Dust must not reach the lower spindle bearing of a hanging whip head, and the bearing must not drop out. The part bolts up against the housing's face, our datum, with four M6 screws on an 88 mm circle, in a recess 120 mm wide and 15 mm deep. The bearing's outer ring, 72 mm in diameter, ends 13 mm above that face in an open bore. A 35 mm shaft passes through at 1,800 rpm, and a rotating hub begins 17 mm below the face. A caught flail pulls down with up to 1.2 kN. Output is 40 a year.

One turned piece can hold the bearing and the seal. Its spigot, 71.8 mm across and 13 mm long, reaches up to the bearing. The spigot's end is relieved inside 62 mm, so it touches only the outer ring.

A standard 35 × 52 × 7 lip seal is pressed in from above, against a shoulder with a 37 mm bore. The shoulder keeps the seal from falling out, and clears the shaft by 1 mm all round.

The flange is 112 mm wide and 8 mm thick. With 6 mm screw heads it takes 14 mm of the 15 mm recess, so nothing reaches the hub. The pull of 1.2 kN puts only 300 N on each screw.

I turn it from 6061-T6 in two chuckings. All its steps are on the upper side, so the first cuts the spigot, the seal's seat and the bore true to each other, and the second only faces the flat underside. Then I drill the four 6.6 mm holes.

CAD program (build123d, mm):

```python
"""Seal cap. z points up along the shaft from the whip head's top, so the housing's face lies at z = -470."""

import math
from collections import namedtuple
from build123d import *

X, Y, Z = Vector(1, 0, 0), Vector(0, 1, 0), Vector(0, 0, 1)
UP = (Align.CENTER, Align.CENTER, Align.MIN)
G34, G38 = 26.441, 16.662  # ISO 228 G3/4 and G3/8
PITCH = {6: 1, 8: 1.25, 10: 1.5, 12: 1.75, 14: 1.5, 16: 2, 20: 2.5, 25: 1.5, 44: 1.5, 58: 1.5, 60: 2, G34: 1.814, G38: 1.337}
CLEAR = {6: 6.6, 8: 9, 10: 11, 12: 13.5, 16: 17.5, 20: 22}
BEARING_BORE, BEARING_D, BEARING_W = 35, 72, 17  # ball bearing 6207
LOWER_BEARING = -440
HOUSING_FACE = -470
CAP_D, CAP_T, CAP_SCREW_R, LIP_SEAL_D, LIP_SEAL_W = 112, 8, 44, 52, 7
Drilled = namedtuple("Drilled", "at along d depth tap blind ream sink", defaults=(0, False, False, 0))


def at(origin, along=Z, across=None):
    """A place whose z lies along one way and whose x lies across it."""
    along = Vector(along).normalized()
    across = Vector(across) if across is not None else (Y if abs(along.X) > 0.9 else X)
    return Location(Plane(Vector(origin), x_dir=across - along * across.dot(along), z_dir=along))


def polar(r, angle, z=0):
    return Vector(r * math.cos(math.radians(angle)), r * math.sin(math.radians(angle)), z)


def circle_of(count, first=0):
    return [first + 360 * k / count for k in range(count)]


def drilled(start, along, d, depth, ream=False):
    return Drilled(Vector(start), Vector(along), d, depth, ream=ream)


def drill(holes):
    """Cuts holes into the part that is being built. A blind thread is drilled three pitches deeper."""
    for h in holes:
        with Locations(at(h.at, h.along)):
            Cylinder((h.tap or h.d) / 2, h.depth, align=UP, mode=Mode.SUBTRACT)
            if h.sink:
                Cone(h.sink / 2, 0, h.sink / 2, align=UP, mode=Mode.SUBTRACT)
            if h.blind:
                full = h.depth + 3 * PITCH.get(h.tap, 0)
                Cylinder(h.d / 2, full, align=UP, mode=Mode.SUBTRACT)
                with Locations((0, 0, full)):
                    Cone(h.d / 2, 0, 0.3 * h.d, align=UP, mode=Mode.SUBTRACT)


def outline(points):
    """A face through corner points, whichever way round they are listed."""
    area = sum(a[0] * b[1] - b[0] * a[1] for a, b in zip(points, [*points[1:], points[0]]))
    return Polygon(*(points if area > 0 else points[::-1]), align=None, mode=Mode.PRIVATE)


BEARING_FLOOR = LOWER_BEARING - BEARING_W
LIP_SEAL_Z = BEARING_FLOOR - 4 - LIP_SEAL_W
CAP_PROFILE = [(BEARING_D / 2 - 5, BEARING_FLOOR), (BEARING_D / 2 - 0.6, BEARING_FLOOR), (BEARING_D / 2 - 0.1, BEARING_FLOOR - 0.5), (BEARING_D / 2 - 0.1, HOUSING_FACE),
               (CAP_D / 2, HOUSING_FACE), (CAP_D / 2, HOUSING_FACE - CAP_T), (BEARING_BORE / 2 + 1, HOUSING_FACE - CAP_T), (BEARING_BORE / 2 + 1, LIP_SEAL_Z),
               (LIP_SEAL_D / 2, LIP_SEAL_Z), (LIP_SEAL_D / 2, BEARING_FLOOR - 3.5), (LIP_SEAL_D / 2 + 0.5, BEARING_FLOOR - 3), (BEARING_D / 2 - 5, BEARING_FLOOR - 3)]
CAP_HOLES = [drilled(polar(CAP_SCREW_R, a, HOUSING_FACE - CAP_T), Z, CLEAR[6], CAP_T) for a in circle_of(4)]
profile = CAP_PROFILE
holes = CAP_HOLES

with BuildPart() as piece:
    with BuildSketch(Plane.XZ):
        add(outline(profile))
    revolve(axis=Axis.Z)
    drill(holes)

result = piece.part
```
